In a toy's gearbox this piece drives the output gear and is the driven half of an overload clutch that must slip at 0.057 N m. It turns on a fixed 2 mm pin between bosses at -8.5 and 7.4 mm, measured from the middle of the case; a loose nylon wheel at -2.1 to 0.1, with a 4.3 mm bore and twelve 45° grooves in its upper face at radii of 4.6 to 6.2, is pressed toward it by a spring of 4.3 mm inside diameter, with 7 N as the teeth ride tip to tip, and a pressed-on collar at -8.3 to -6.4 backs that spring. The nylon output gear has 48 teeth of module 0.5, spans 1.6 to 7.2 at 14.5 mm centres, and turns 4.8 times slower; yearly need 100,000.

The slip torque decides the clutch face. Twelve ridges 0.5 mm high with 45° flanks work at a mean radius of 5.4 mm. With friction of 0.2 they let go at 7 N × 5.4 mm × 1.5 = 0.057 N m.

They stand on a 12.8 mm flange, which overlaps the output gear's rim and so ends 0.4 mm short of it. Beyond it are 10 teeth, 6 mm long. At slip they bear 0.057 / 0.0025 = 23 N, about 23 / (5.6 × 0.5 × 0.22) = 37 MPa at the root. Acetal takes that and runs well against the nylon gear.

On the other side a hub, tapering from 4.2 to 4.06 mm for draft, guides wheel and spring. It ends in a 3.8 mm seat on which the collar is pressed, so the clutch is a finished unit before it enters the case.

Moulding makes ridges, teeth and hub in one shot, parted at the flange. The 2.1 mm bore runs right through.

The model, in FreeCAD:

```python
"""Third pinion. Its flange is one half of the slip clutch, and its hub carries the wheel, the spring and the collar."""

import math
import FreeCAD as App
import Part
from FreeCAD import Vector

BORE_LEAN = math.tan(math.radians(0.6))  # draft of the hub; the collar's seat has none
PLAY = 0.2  # between mouldings that move
MODULE = 0.5
PINION = 10
SHIFT = 0.3
BACKLASH = 0.1
WHEEL_X = ((-6.5, -4.9), (-4.6, -2.9), (-2.1, 0.1), (1.6, 7.2))  # each wheel's faces
PINION_TOOTH, PRESSURE_ANGLE = (0.9, 1.3), 20  # addendum and dedendum, in modules
GEAR_HUB_X = 7.2
GEAR_PIN_D = 2
CLUTCH_R, CLUTCH_TEETH, CLUTCH_DEPTH = (4.6, 6.2), 12, 0.5  # face teeth with 45 degree flanks, between third wheel and pinion
CLUTCH_HUB_D = 4.2
CLUTCH_SEAT_D = 3.8
COLLAR_X = (-8.3, -6.4)


def polar(r, degrees):
    return Vector(r * math.cos(math.radians(degrees)), r * math.sin(math.radians(degrees)), 0)


def square(u0, u1, v0, v1, h):
    return Part.makePolygon([Vector(u0, v0, h), Vector(u1, v0, h), Vector(u1, v1, h), Vector(u0, v1, h), Vector(u0, v0, h)])


def pin(d, h0, h1, lean=0.0):
    """A round pin, d across at h0; it narrows upward by lean."""
    base = Vector(0, 0, h0)
    if lean:
        return Part.makeCone(d / 2, d / 2 - lean * (h1 - h0), h1 - h0, base)
    return Part.makeCylinder(d / 2, h1 - h0, base)


def lead_in(d, mouth, size):
    """The chamfer at the mouth of a bore that runs up from there."""
    return Part.makeCone(d / 2 + size + 0.1, d / 2 - 0.1, size + 0.2, Vector(0, 0, mouth - 0.1))


def teeth(count, shift):
    """The face of an involute spur gear."""
    pitch, angle = MODULE * count / 2, math.radians(PRESSURE_ANGLE)
    addendum, dedendum = PINION_TOOTH
    base, tip, root = pitch * math.cos(angle), pitch + MODULE * (addendum + shift), pitch - MODULE * (dedendum - shift)

    def half(r):
        roll = math.acos(min(base / r, 1))
        at_pitch = (math.pi / 2 + 2 * shift * math.tan(angle) - BACKLASH / 2 / MODULE) / count
        return math.degrees(at_pitch + math.tan(angle) - angle - math.tan(roll) + roll)

    radii, edges = (base, (base + tip) / 2, tip), []
    for k in range(count):
        at = 360 / count * k
        up, down = [polar(r, at - half(r)) for r in radii], [polar(r, at + half(r)) for r in radii[::-1]]
        gap = [down[-1], polar(root, at + half(base)), polar(root, at + 360 / count - half(base)),
               polar(base, at + 360 / count - half(base))]
        edges += [Part.Arc(*up).toShape(), Part.makeLine(up[-1], down[0]), Part.Arc(*down).toShape(),
                  *(Part.makeLine(a, b) for a, b in zip(gap, gap[1:]))]
    return Part.Face(Part.Wire(edges))


def raised(face, h0, h1):
    return face.translated(Vector(0, 0, h0)).extrude(Vector(0, 0, h1 - h0))


def clutch_teeth():
    """Radial ridges under the third wheel's upper face."""
    face, flank = WHEEL_X[2][1], CLUTCH_DEPTH + 0.1
    ridge = Part.makeLoft([square(CLUTCH_R[0], CLUTCH_R[1] - 0.1, -0.1, 0.1, face - CLUTCH_DEPTH),
                           square(CLUTCH_R[0] - 0.1, CLUTCH_R[1], -0.1 - flank, 0.1 + flank, face + 0.1)], True, True)
    return [ridge.rotated(Vector(0, 0, 0), Vector(0, 0, 1), 360 / CLUTCH_TEETH * k) for k in range(CLUTCH_TEETH)]


face, back = WHEEL_X[2][1], WHEEL_X[3][0] - 2 * PLAY
pinion = pin(2 * CLUTCH_R[1] + 0.4, face, back)
pinion = pinion.multiFuse([*clutch_teeth(), raised(teeth(PINION, SHIFT), back, GEAR_HUB_X),
                           pin(CLUTCH_HUB_D - 0.14, COLLAR_X[1], face, -BORE_LEAN), pin(CLUTCH_SEAT_D, *COLLAR_X)])
pinion = pinion.cut(pin(GEAR_PIN_D + 0.1, COLLAR_X[0], GEAR_HUB_X))
pinion = pinion.cut(lead_in(GEAR_PIN_D + 0.1, COLLAR_X[0], size=0.3))

result = pinion.removeSplitter()
Part.show(result)
```
